A robot vacuum charges through two contacts on its nose, and this is the robot's half of one. A sprung plunger in the dock presses on it, 14 mm wide and 7 mm high, with edges rounded to about 2 mm. The robot never parks in quite the same place.

Take the centre of the contact face as datum. The chassis offers two posts whose tops lie 4.5 mm above it. They are pilot-drilled for 2.2 mm thread-forming screws, 6.5 mm to either side and 5.6 mm behind the face. Ribs stand close behind the face to back it. The lead ends in a ring terminal, which needs a screw. The opening in the bumper is 16 mm high.

It carries 1.9 A, gets wiped at every docking and lives near splashing water. Quantity: 400,000 a year.

Two posts above and a plunger in front call for an angle: one leg to screw down, one face to touch. At 400,000 a year I stamp and bend it in a progressive die from 0.5 mm phosphor bronze, which conducts and springs back after a knock. Nickel plating resists the wiping and the damp.

The face is 22 mm wide, which leaves 4 mm either side of the plunger for poor parking. It is 10 mm high, with 8 mm of it flat below the bend, so the plunger's crown still lands on the flat if the robot sits a little high or low.

The bend has a 1.5 mm inside radius, three times the thickness. The leg reaches 9 mm back and has two 2.5 mm holes. One screw head also clamps the ring terminal, so nothing is soldered. Between that head and the ring goes a curved spring washer, M2.5 size, in stainless steel against the damp. Without it only the ABS post would keep that joint tight: ABS creeps, the clamp slackens, and a slack joint heats at 1.9 A. The washer follows the creep and keeps the ring pressed on the plate. At the bend, 22 × 0.5 mm carries the current at under 0.2 A/mm².

The part in CadQuery (millimetres):

```python
"""Charging plate. The origin is the centre of its face, -y is up and +z runs back into the robot; its leg is screwed to the chassis, with a spring washer and the lead's ring terminal under one head."""

import cadquery as cq

SCREWS = {2.2: (1.7, 2.5, 4.8, 5), 2.9: (2.3, 3.3, 6.2, 6.8), 3.5: (2.8, 3.9, 7.2, 8)}
SMALL = 2.2
SIDES = (-1, 1)
PLATE_SIZE = (22, 10, 9)
PLATE_HOLES = [(s * 6.5, 5.6) for s in SIDES]

width, height, leg = PLATE_SIZE
top = -height / 2

plate = (
    cq.Workplane("YZ")
    .moveTo(-top, 0)
    .lineTo(-top, 0.5)
    .lineTo(top + 2, 0.5)
    .tangentArcPoint((top + 0.5, 2), relative=False)
    .lineTo(top + 0.5, leg)
    .lineTo(top, leg)
    .lineTo(top, 2)
    .tangentArcPoint((top + 2, 0), relative=False)
    .close()
    .extrude(width / 2, both=True)
)

holes = (
    cq.Workplane("XZ", origin=(0, top, 0))
    .pushPoints(PLATE_HOLES)
    .circle(SCREWS[SMALL][1] / 2)
    .extrude(-0.5)
)

result = plate.cut(holes)
```
